Next to the hot tip of a soldering robot, the needle that brings the solder wire is aimed by hand through two small joints, each of which grips a 3 mm round rod or needle shank and lets it slide and turn until it's locked. At one side of that rod the joint carries a 3 mm thick link under an M3 x 8 button-head screw, about which it can be swung; at the other, an M3 x 6 thumb screw with an 8 mm head locks the rod. A jammed wire pushes along the needle with up to 25 N, and flux and heat reach everything here. That makes 800 joints a year.

Both screws and the rod can meet in one small cylinder, with the screws on its axis and the rod across it. Stainless 303 stands the flux and heat, and machines well from 8 mm bright bar.

The cross hole is 3.1 mm, so the rod slides freely, and it leaves 2.45 mm of wall at either side. From the rod's axis the barrel reaches 7 mm towards the link. The M3 x 8 screw enters 5 mm and stops 0.45 mm short of the cross hole, so it never touches the rod. On the other side the barrel is 6 mm long. The thumb screw then meets the rod with its head still 1.5 mm off the barrel, and all its force goes into the grip. A finger torque of 0.1 N m presses with about 170 N, which holds some 50 N along the needle.

One hole is drilled right through and tapped from both ends, before the barrel is cross-drilled.

The model, in CadQuery:

```python
"""Swivel barrel."""

import cadquery as cq

ROD_HOLE = 3.1
BARREL_D = 8
BARREL_ZS = (-6, 7)

(low, high), d = BARREL_ZS, BARREL_D

barrel = (
    cq.Workplane("XY", origin=(0, 0, low))
    .circle(d / 2)
    .extrude(high - low)
    .faces(">Z")
    .edges()
    .chamfer(0.5)
    .faces(">Z")
    .workplane()
    .hole(3)
)
rod_hole = cq.Workplane("YZ").circle(ROD_HOLE / 2).extrude(d, both=True)

result = barrel.cut(rod_hole)
```
